Two floor plates a year are needed for a combat robot whose box is 101 mm long and 145 mm wide, its underside 13 mm above the arena floor. The plate closes the box, braces it against twisting and carries the electronics, including a 96 g battery in its tray, through 1 m falls. From the wheel axle's middle, x forward and y left, the frame has M3 threads at x −38.75, 0 and 52.75 with y ±67.75, at (52.75, 0) and at (−38.75, ±34). Spacers for a circuit board take M3 screws at (−29.3, 9), (−3.9, −10.5) and (8.3, 10); the tray takes them at (17.7, −56.3), (17.7, −1.3) and (42.7, −28.8). The box runs from x −43.5 to 57.5. Controllers are taped to the upper face. Mass is very tight.

A flat plate screwed down all round works as a shear panel, so it can be thin. I choose 7075-T6 for its strength and cut it from 0.8 mm sheet. At 99 × 145 mm it weighs about 32 g; a 2 mm plate would weigh 81 g.

Laser cutting gives the outline and all fifteen holes in one pass, with no tooling. The holes are 3.4 mm, which lets M3 screws find threads in four separate frame pieces as well as the spacers and the tray.

The plate stops 1 mm short of the box at front and back, so its thin edge doesn't stand out where it could catch. Its corners have a 3 mm radius. The upper face stays plain for the tape, and the sheet is anodised.

The model, in FreeCAD:

```python
"""Base."""

import FreeCAD as App
import Part
from FreeCAD import Vector

RIGHT, LEFT = -1, 1
HANDS = (RIGHT, LEFT)
STOCK = 9.5
REAR, FRONT = -43.5, 57.5
INNER = 63
OUTER = INNER + STOCK
RAIL_Y = INNER + STOCK / 2
REAR_WALL_X, FRONT_WALL_X = REAR + STOCK / 2, FRONT - STOCK / 2
BASE_T = 0.8
LID_INSET = 1
LID_R = 3
LID_X, LID_L = (REAR + FRONT) / 2, FRONT - REAR - 2 * LID_INSET
REAR_HOLES_Y = (-34, 0, 34)
BASE_HOLES_X, REAR_BASE_HOLES_Y = (REAR_WALL_X, 0, FRONT_WALL_X), REAR_HOLES_Y[::2]
BASE_SCREWS = [(x, hand * RAIL_Y) for hand in HANDS for x in BASE_HOLES_X] + [(FRONT_WALL_X, 0)]
REAR_BASE_SCREWS = [(REAR_WALL_X, y) for y in REAR_BASE_HOLES_Y]
BATTERY_AT = (30.2, -28.8)
TRAY_FEET = ((-12.5, -27.5), (-12.5, 27.5), (12.5, 0))  # from the battery's middle
TRAY_SCREWS = [(BATTERY_AT[0] + x, BATTERY_AT[1] + y) for x, y in TRAY_FEET]
BOARD_SCREWS = ((-29.3, 9), (-3.9, -10.5), (8.3, 10))
CLEAR = {2: 2.2, 2.5: 2.9, 3: 3.4, 4: 4.5, 5: 5.5, 6: 6.4}

BASE_HOLES = [*BASE_SCREWS, *REAR_BASE_SCREWS, *BOARD_SCREWS, *TRAY_SCREWS]

part = Part.makeBox(LID_L, 2 * OUTER, BASE_T, Vector(LID_X - LID_L / 2, -OUTER, 0))
corners = [e for e in part.Edges if e.BoundBox.ZLength > BASE_T / 2]
part = part.makeFillet(LID_R, corners)

holes = [Part.makeCylinder(CLEAR[3] / 2, BASE_T + 2, Vector(x, y, -1)) for x, y in BASE_HOLES]
part = part.cut(holes)

result = part
Part.show(result)
```
